Four columns hold the upper body of an indoor guide robot above its chassis, across an open slot that a laser scanner looks through. Design the column.

It stands between two flat aluminium plates, each 4.76 mm thick, whose facing surfaces must be 57 mm apart. Each plate has a 6.6 mm hole on the column's axis, and can be reached from its far side.

The columns stand in two pairs, 190 mm apart from front to back. The worst case is a 200 N blow high on the robot's back. With the body's weight, it puts up to 440 N of compression or 340 N of pull on one column, and 50 N sideways.

The annual need is 1,200.

Length is the one critical size: all four must match, or the plates are strained when they are screwed down. Turning faces both ends of a bar to 57 mm, so I take round 6061-T6, 20 mm in diameter.

Strength is ample. Even as a cantilever, 50 N × 57 mm on the tapped section (779 mm³) gives 3.7 MPa, and 340 N of pull adds 1.2 MPa. The diameter serves the seat instead: a flat ring 19 mm across, outside the plate's 6.6 mm hole, resists tilting.

Both ends are tapped M6, 18 mm deep, in holes drilled 23 mm. An M6 × 20 screw through the plate engages 15 mm, two and a half diameters, which suits aluminium. The drillings leave 11 mm solid between them. A 0.5 mm chamfer at each rim keeps burrs off the seats. Both ends are alike, so it can't be fitted upside down.

The part in build123d (millimetres):

```python
"""Body post."""

from build123d import *

PITCH = {3: 0.5, 4: 0.7, 5: 0.8, 6: 1, 10: 1.5}
PILOT_D = 7.9
PILOT_L = 4
POST_D = 20
BODY_POST = 57
POST_TAP = 18
POST_DRILL = 23
FLIP = Rot(180, 0, 0)
UP = (Align.CENTER, Align.CENTER, Align.MIN)
d = POST_D
length = BODY_POST
thread = 6
tapped = POST_TAP
drilled = POST_DRILL
piloted = False

core, pilot = (thread - PITCH[thread]) / 2, PILOT_L * piloted
with BuildPart() as bar:
    with Locations((0, 0, pilot)):
        Cylinder(d / 2, length - 2 * pilot, align=UP)
    chamfer(bar.edges().filter_by(GeomType.CIRCLE), 0.5)
    if piloted:
        Cylinder(PILOT_D / 2, length, align=UP)
        chamfer([bar.edges().filter_by(GeomType.CIRCLE).sort_by(Axis.Z)[end] for end in (0, -1)], 0.5)
    with Locations(Pos(0, 0, 0), Pos(0, 0, length) * FLIP):
        Cylinder(thread / 2, tapped, align=UP, mode=Mode.SUBTRACT)
        Cylinder(core, drilled, align=UP, mode=Mode.SUBTRACT)

result = bar.part
```
